Between the end flange of a vacuum hose and its corrugated part, a short hollow piece must hold the two in line and leave room for clamp claws. Take the floor of the flange's socket as zero: that socket is 101 mm across and runs to 6 mm, and a facing socket in a stainless ring, also 101 mm across, runs from 20.75 mm to its floor at 22.75 mm. Both floors have a 98.4 mm bore, and between the sockets nothing may stand outside 110 mm diameter. The piece carries 85 N·m of bending with vacuum inside and air outside, its joints may leave no crevice towards the vacuum, and the yearly need is 800.

Stock 4 in tube, 101.6 mm outside with a 1.6 mm wall, has a nominal bore of 98.4 mm. It runs flush with both neighbours and needs no boring, so I saw it to length and turn only the ends. The material is 304L, which welds well.

Each end becomes a spigot of 100.9 mm, 0.1 mm loose in its socket. The piece is 22.75 mm long, so its ends rest on the two floors. The spigots are 6.3 and 2.3 mm long, which keeps the shoulders 0.3 mm off the neighbours. The seams therefore close at the bore, where TIG welds from inside seal them, and the play behind them opens to air.

The spigot's wall is 1.25 mm. Bending stress there is 85,000 / (π × 49.8² × 1.25), about 9 MPa, so the thin stock is ample. The outer end edges are chamfered 0.3 mm to enter the sockets.

CAD program (FreeCAD, mm):

```python
"""Neck. Keeps the first corrugation clear of the claws; its spigots centre flange and weld ring."""

import FreeCAD as App
import Part
from FreeCAD import Vector

LENGTH = 1219
EDGE = 0.3  # broken edges
FLANGE_T = 12
SEAT_AT = 6  # sealing face to the neck's end, where the inside weld runs
NECK_D = 101.6
NECK_WALL = 1.6
BORE = NECK_D - 2 * NECK_WALL
SOCKET_D = 101  # in flange and weld ring
SPIGOT_D = SOCKET_D - 0.1  # turned on both ends, a slip fit in the sockets
SHOULDER_R = 0.1
CRESTS = 101
PITCH = 11.5
SECTIONS = 4  # formed in like lengths of under 4 bores, and butt welded flush on the crests
FOLDS = (CRESTS - 1) // SECTIONS
SECTION_L = FOLDS * PITCH  # from the middle of one crest to the middle of another
BAND_W = 2
RING_SOCKET_L = 2
RING_L = BAND_W + PITCH / 2
CREST_AT = (LENGTH - SECTIONS * SECTION_L) / 2
RING_AT = CREST_AT - RING_L
NECK_L = RING_AT + RING_SOCKET_L - SEAT_AT
FLANGE_SPIGOT_L = FLANGE_T - SEAT_AT + EDGE  # the neck's ends seat, not its shoulders
RING_SPIGOT_L = RING_SOCKET_L + EDGE


def rims(part, *places):
    """The circular edges of a part at each (diameter, z)."""
    circles = [e for e in part.Edges if isinstance(e.Curve, Part.Circle)]
    return [e for e in circles for d, z in places if abs(2 * e.Curve.Radius - d) + abs(e.Curve.Center.z - z) < 0.01]


neck = Part.makeCylinder(SPIGOT_D / 2, NECK_L)
neck = neck.fuse(
    Part.makeCylinder(NECK_D / 2, NECK_L - FLANGE_SPIGOT_L - RING_SPIGOT_L, Vector(0, 0, FLANGE_SPIGOT_L))
).removeSplitter()
neck = neck.cut(Part.makeCylinder(BORE / 2, NECK_L))
neck = neck.makeFillet(SHOULDER_R, rims(neck, (SPIGOT_D, FLANGE_SPIGOT_L), (SPIGOT_D, NECK_L - RING_SPIGOT_L)))
neck = neck.makeChamfer(EDGE, rims(neck, (SPIGOT_D, 0), (SPIGOT_D, NECK_L)))

result = neck
Part.show(result)
```
